- A 15 x 15 x 30 mm block of a building system; here two of them, end to end, join the halves of a robot's frame.
- Datum: block centre, z along its length.
- Frame halves: each brings a rail along z to the middle of an x face; head 4.25 mm, neck 2.8, height 2.8. It may pull with 15 N a block.
- Top (either y face, as the block may lie both ways up): 30 mm strips of the same head hold thinner blocks, which carry a small moulding stub at x = 4.2, z = ±7.5.
- Next block: the same piece, pushed on sideways at the end.
- Every fit slides by hand, holds by friction and survives years of rebuilding.
- 10,000 a year for this kit.

All four long faces get the system's groove: 4.2 mm round with a 3 mm mouth. One end has a pin with a 4.25 mm head and the other a cross groove, so blocks chain without further pieces.

The fit is the hard part. With a plain 0.6° draft, the grooves cored from one end would widen by nearly 0.6 mm. The draft restarts every 3.75 mm or less, and the bore stays within 4.165 to 4.235 mm. The small waists this leaves strip off the core, since PA6 gives by 0.035 mm a side.

A solid 15 mm block would sink as it cools. Four tapered holes, 13.5 mm deep, enter from each end, and a slot runs behind the top and bottom grooves. Shallow pockets, 0.6 mm deep, make room for the thin blocks' stubs, so these sit flat.

The part in build123d (millimetres):

```python
"""Basic block. Block 15 x 15 x 30: four long grooves, a pin on one end and a cross groove in the other."""

from math import ceil, radians, tan
from build123d import *

UP = (Align.CENTER, Align.CENTER, Align.MIN)
DRAFT = 0.6
GRID = 15
HALF = GRID / 2
EDGE = 0.2
GROOVE_D = 4.2
WAIST_PITCH, WAIST_RAMP = GRID / 4, 0.4
GROOVE_IN = 2.1  # from the face to the groove's middle
GROOVE_MOUTH = 3
FLAT_DEEP = 2.9
PIN_D = 4.25  # the head is tight in the groove: a pin or rail slides at 25 to 35 N
PIN_NECK = 2.8
PIN_HIGH = 2.8
PIN_LONG, END_PIN_LONG = 4, 3.2
LEAD_IN = 0.4
VEE_TIP, VEE_ROOT, VEE_FLOOR = 2.4, 0.8, 0.4  # the slit that makes rails and strips springy
LOBE_AT, LOBE_D, LOBE_DEEP, HEART_W, HEART_DEEP = 4.9, 2.4, 13.5, 1.4, 5.6  # coring of the basic block
GATE_POCKET_AT, GATE_POCKET_W, GATE_POCKET_DEEP = 4.2, 2.6, 0.6  # in the basic block, under the gates of the thin blocks


def lean(height, angle=DRAFT):
    """What a drafted wall moves sideways over that height."""
    return height * tan(radians(angle))


def turned(*points):
    """Half section in the XZ plane, from (radius, height) points."""
    with BuildSketch(Plane.XZ) as section:
        Polygon(*points, align=None)
    return section.sketch


def mouth_section():
    """The slot between a groove's broken lips."""
    with BuildSketch() as section:
        Rectangle(GROOVE_MOUTH, 2 * GROOVE_IN)
        Trapezoid(GROOVE_MOUTH + 4 * EDGE, 2 * EDGE, 45, rotation=180)
    return section.sketch


def groove_section(place, flat=False):
    """The system's undercut groove. The face lies along the place's x, the material toward its -y."""
    with BuildSketch() as section:
        with Locations((0, -GROOVE_IN)):
            Circle(GROOVE_D / 2)
        add(mouth_section())
        if flat:
            Rectangle(2 * GROOVE_D, 2 * FLAT_DEEP, mode=Mode.INTERSECT)
    return place * section.sketch


def long_groove(place, tip, ends, flat=False):
    """A groove along the place's z, whose cores reach from each of its open ends to the tip."""
    swing = lean(WAIST_PITCH - WAIST_RAMP) / 2
    rows = [(tip, -swing)]
    for end in ends:
        steps = ceil(abs(end - tip) / WAIST_PITCH)
        waists = [tip + (end - tip) * n / steps for n in range(1, steps)]
        ramp = WAIST_RAMP if end > tip else -WAIST_RAMP
        rows += [*[(z, swing) for z in (*waists, end)], *[(z + ramp, -swing) for z in waists]]
    rows.sort()
    low, high = rows[0][0], rows[-1][0]
    with BuildPart() as groove:
        revolve(Pos(0, -GROOVE_IN) * turned((0, low), *[(GROOVE_D / 2 + ease, z) for z, ease in rows], (0, high)), Axis((0, -GROOVE_IN, 0), (0, 0, 1)))
        if flat:
            with BuildSketch(Plane.YZ):
                Polygon((1, high), *[(-FLAT_DEEP - ease, z) for z, ease in rows[::-1]], (1, low), align=None)
            extrude(amount=GROOVE_D, both=True, mode=Mode.INTERSECT)
        extrude(Pos(0, 0, low) * mouth_section(), high - low, dir=(0, 0, 1))
    return place * groove.part


def system_pin(place, length=PIN_LONG, slit=False, high=PIN_HIGH):
    """The pin or rail that slides in a groove, along z. It stands on the place's x, toward its +y."""
    with BuildPart() as pin:
        with BuildSketch():
            with Locations((0, GROOVE_IN)):
                Circle(PIN_D / 2)
            Rectangle(PIN_NECK, GROOVE_IN, align=(Align.CENTER, Align.MIN))
            Rectangle(2 * PIN_D, high, align=(Align.CENTER, Align.MIN), mode=Mode.INTERSECT)
            if slit:
                Polygon((-VEE_ROOT / 2, VEE_FLOOR), (VEE_ROOT / 2, VEE_FLOOR), (VEE_TIP / 2, high), (-VEE_TIP / 2, high), align=None, mode=Mode.SUBTRACT)
        extrude(amount=length / 2, both=True)
        with BuildSketch(Plane.XZ) as ends:
            Rectangle(PIN_D + 0.2, length)
            chamfer(ends.vertices(), LEAD_IN + 0.1)
        extrude(amount=-high, mode=Mode.INTERSECT)
    return place * pin.part


def on_face(angle, out, along=0, z=0):
    """A place on the face that looks toward that angle, so far out from the z axis."""
    return Rot(0, 0, angle - 90) * Pos(along, out, z)


def heart_section(place, grow):
    with BuildSketch() as section:
        with Locations((0, -GROOVE_IN)):
            Rectangle(HEART_W + 2 * grow, HEART_DEEP - GROOVE_IN + grow, align=(Align.CENTER, Align.MAX))
    return place * section.sketch


with BuildPart() as block:
    Box(GRID, GRID, 2 * GRID)
    chamfer(block.edges(), EDGE)
    for angle in (0, 180):
        add(long_groove(on_face(angle, HALF), 0, (-GRID, GRID)), mode=Mode.SUBTRACT)
    for angle in (90, 270):
        add(long_groove(on_face(angle, HALF), FLAT_DEEP - GRID, (GRID,)), mode=Mode.SUBTRACT)
        loft([heart_section(on_face(angle, HALF, z=z), lean(z)) for z in (FLAT_DEEP - GRID, GRID)], mode=Mode.SUBTRACT)
    for end in (Location(), Rot(180, 0, 0)):
        with Locations(end * Pos(0, 0, GRID - LOBE_DEEP)), GridLocations(2 * LOBE_AT, 2 * LOBE_AT, 2, 2):
            Cone(LOBE_D / 2 - lean(LOBE_DEEP), LOBE_D / 2, LOBE_DEEP, align=UP, mode=Mode.SUBTRACT)
    extrude(groove_section(Rot(-90, 0, 0) * Pos(0, GRID), flat=True), HALF, both=True, mode=Mode.SUBTRACT)
    with Locations((0, HALF, -GRID), (0, -HALF, -GRID)):
        Box(GROOVE_D + 2 * EDGE, 2 * (GROOVE_D + EDGE), 2 * FLAT_DEEP, mode=Mode.SUBTRACT)  # where the grooves cross
    with Locations((0, 0, HALF), (0, 0, -HALF)), GridLocations(2 * GATE_POCKET_AT, GRID, 2, 2):
        Cylinder(GATE_POCKET_W / 2, 2 * GATE_POCKET_DEEP, rotation=(90, 0, 0), mode=Mode.SUBTRACT)
    add(system_pin(Rot(90, 0, 0) * Pos(0, GRID), END_PIN_LONG))

result = block.part
```
